The user raises the tone arm with a small lever beside it. Please design the lever itself, without its grip; 50,000 a year.

Origin: on its turning axis, below the slot where it comes up. x is right, y rearward, z up.
- It turns about x in a groove 2.7 mm wide, from x = −31.5 to −6.5. A flat spring presses it in there with 25 to 40 N and brakes it.
- It comes up through a chassis slot 3.1 mm wide at x = 0, running from y = −4.7 to 1.3; the chassis' top is at z = 7.
- Below the chassis it must raise a lift bar by at least 4.5 mm in a turn of 22°. The bar spans x = −50.5 to −40.5, and its underside is at z = −2.2 where y = 12.5.
- The handle should point rearward and slightly up, with a straight end for a push-on grip reaching 17 mm past it.

It must survive a careless 20 N at the grip's tip.

A single bent wire can be axle, crank and handle at once, with no joints to work loose. The groove suggests 2.5 mm, which also passes the slot with 0.3 mm on each side.

The wire lies in the groove for its axle. At the left it bends into a 13 mm crank, dipped 15.5° so that the toe starts just under the lift bar. Turning 22° then raises it 13 × (sin 6.5° + sin 15.5°) = 4.9 mm. The toe is 13 mm long and runs under the bar.

At the right the wire rises through the slot and bends over to a handle sloping up at 11°. The lower bends share a radius of 5 mm, twice the wire; the upper one is 8 mm.

A 20 N push at the grip's tip, 47 mm out, bends the upright at about 600 MPa. Soft wire would stay bent, so I use stainless spring steel 301, which also needs no plating where it is touched.

CAD program (FreeCAD, mm):

```python
"""Cue lever."""

from math import cos, radians, sin, tan

import FreeCAD as App
import Part
from FreeCAD import Vector


def polar(radius, angle, at=(0, 0)):
    return at[0] + radius * cos(radians(angle)), at[1] + radius * sin(radians(angle))


def square_bend(before, corner, after, radius):
    """Start, middle and end of the arc that rounds a right-angled corner."""
    u = (before - corner).normalize()
    v = (after - corner).normalize()
    middle = corner + (u + v) * (radius * (1 - cos(radians(45))))
    return corner + u * radius, middle, corner + v * radius


CUE_WIRE = 2.5
CUE_BEND = 5
CUE_R = 8
CUE_SLOPE = 11
CUE_L = 24
CUE_RISE, CUE_SHAFT, CUE_CRANK, CUE_DIP, CUE_TOE = 7.4, 36.5, 13, 15.5, 13

CUE_KNEE = CUE_RISE + CUE_R * tan(radians(45 - CUE_SLOPE / 2))
CUE_HANDLE = Vector(0, *polar(CUE_KNEE - CUE_RISE + CUE_L, CUE_SLOPE, (0, CUE_KNEE)))

y, z = polar(CUE_CRANK, -CUE_DIP)
toe = Vector(-CUE_SHAFT - CUE_TOE, y, z)
knee_start = Vector(0, 0, CUE_RISE)
knee_middle = Vector(0, *polar(CUE_R, 135 + CUE_SLOPE / 2, (CUE_R, CUE_RISE)))
knee_end = Vector(0, *polar(CUE_R, 90 + CUE_SLOPE, (CUE_R, CUE_RISE)))

corners = [
    toe,
    Vector(-CUE_SHAFT, y, z),
    Vector(-CUE_SHAFT, 0, 0),
    Vector(0, 0, 0),
    knee_start,
]
edges = []
start = toe
for before, corner, after in zip(corners, corners[1:], corners[2:]):
    bend_start, bend_middle, bend_end = square_bend(before, corner, after, CUE_BEND)
    edges.append(Part.LineSegment(start, bend_start).toShape())
    edges.append(Part.Arc(bend_start, bend_middle, bend_end).toShape())
    start = bend_end
edges.append(Part.LineSegment(start, knee_start).toShape())

knee = Part.Arc(knee_start, knee_middle, knee_end).toShape()
handle = Part.LineSegment(knee_end, CUE_HANDLE).toShape()
path = Part.Wire(edges + [knee, handle])

profile = Part.Wire([Part.Circle(toe, Vector(1, 0, 0), CUE_WIRE / 2).toShape()])
result = path.makePipeShell([profile], True, False)
Part.show(result)
```
